Clamp a push handle's legs to a sheet steel wall. The leg is a polished stainless tube, 25 mm in diameter, that touches the wall; it must neither slide nor turn, though tubes and bends vary a little.

Taking the tube's line of contact as datum, the wall offers two M6 threads at each clamp, 25 mm to either side. At the topmost clamps the tube stays straight for only 10.2 mm above the screws' centre line, then bends away from the wall.

A push on the handle pulls the lowest clamps off the wall with 160 N each. The place is wet and in plain sight, and hands pass over it. Each machine has six clamps, so 2,400 a year.

To hold a tube that varies, the clamp must still have travel left when it meets the tube. So the feet are bent to stand 0.5 mm off the wall, and the screws draw them down and squeeze the tube.

It is a strip of 304 stainless, 1.5 mm thick, laser-cut, its feet folded and its arch formed round a 12.5 mm radius. Stainless needs no paint, which the clamping would crack, and suits the tube. Tumbling takes off the sharp edges.

The strip is 20 wide, 10 to each side of the screws, and so ends just before the tube's bend. Overall length is 67, with 6.6 holes 50 apart; that leaves about 5 mm of metal outside each hole and room for the screw head beside the arch. The 160 N pull is 80 N per screw.

The part in FreeCAD (millimetres):

```python
"""Saddle. The wall lies at y = 0. As bent, the feet stand off it by more than tube and bends stray."""

import math

import FreeCAD as App
import Part
from FreeCAD import Vector

FRAME = 1.5
CLEAR = {3: 3.4, 4: 4.5, 5: 5.5, 6: 6.6, 8: 9}  # clearance holes
TUBE_D = 25
SADDLE_W = 20
SADDLE_L = 67
SADDLE_PITCH = 50
SADDLE_PINCH = 0.5
LEFT = Vector(0, 1, 0)


def bent_foot(r):
    """The right-hand foot, with its leg up to the middle of the tube and an inside radius of FRAME at its bend."""
    z = -SADDLE_W / 2
    end = SADDLE_L / 2
    low, high = SADDLE_PINCH, SADDLE_PINCH + FRAME
    inner, outer = FRAME, 2 * FRAME
    x, y = r + outer, low + outer  # centre of the bend
    c = math.sqrt(0.5)

    def line(a, b):
        return Part.LineSegment(Vector(*a, z), Vector(*b, z)).toShape()

    def arc(a, m, b):
        return Part.Arc(Vector(*a, z), Vector(*m, z), Vector(*b, z)).toShape()

    section = Part.Wire([
        line((r, r), (r, y)),
        arc((r, y), (x - outer * c, y - outer * c), (x, low)),
        line((x, low), (end, low)),
        line((end, low), (end, high)),
        line((end, high), (x, high)),
        arc((x, high), (x - inner * c, y - inner * c), (r + FRAME, y)),
        line((r + FRAME, y), (r + FRAME, r)),
        line((r + FRAME, r), (r, r)),
    ])
    return Part.Face(section).extrude(Vector(0, 0, SADDLE_W))


def holes(shape, points, d, way, depth=12):
    return shape.cut([Part.makeCylinder(d / 2, depth, p - way * (depth / 2), way) for p in points])


# The screws draw the feet down flat on the wall, which squeezes the tube with 1.2 kN; the saddle is drawn as bent
r = TUBE_D / 2
foot = bent_foot(r)
centre = Vector(0, r, -SADDLE_W / 2)
bow = Part.makeCylinder(r + FRAME, SADDLE_W, centre, Vector(0, 0, 1), 180)
bow = bow.cut(Part.makeCylinder(r, SADDLE_W, centre))
saddle = bow.multiFuse([foot, foot.mirror(Vector(0, 0, 0), Vector(1, 0, 0))]).removeSplitter()
saddle = holes(saddle, [Vector(s * SADDLE_PITCH / 2, 0, 0) for s in (-1, 1)], CLEAR[6], LEFT)

result = saddle
Part.show(result)
```
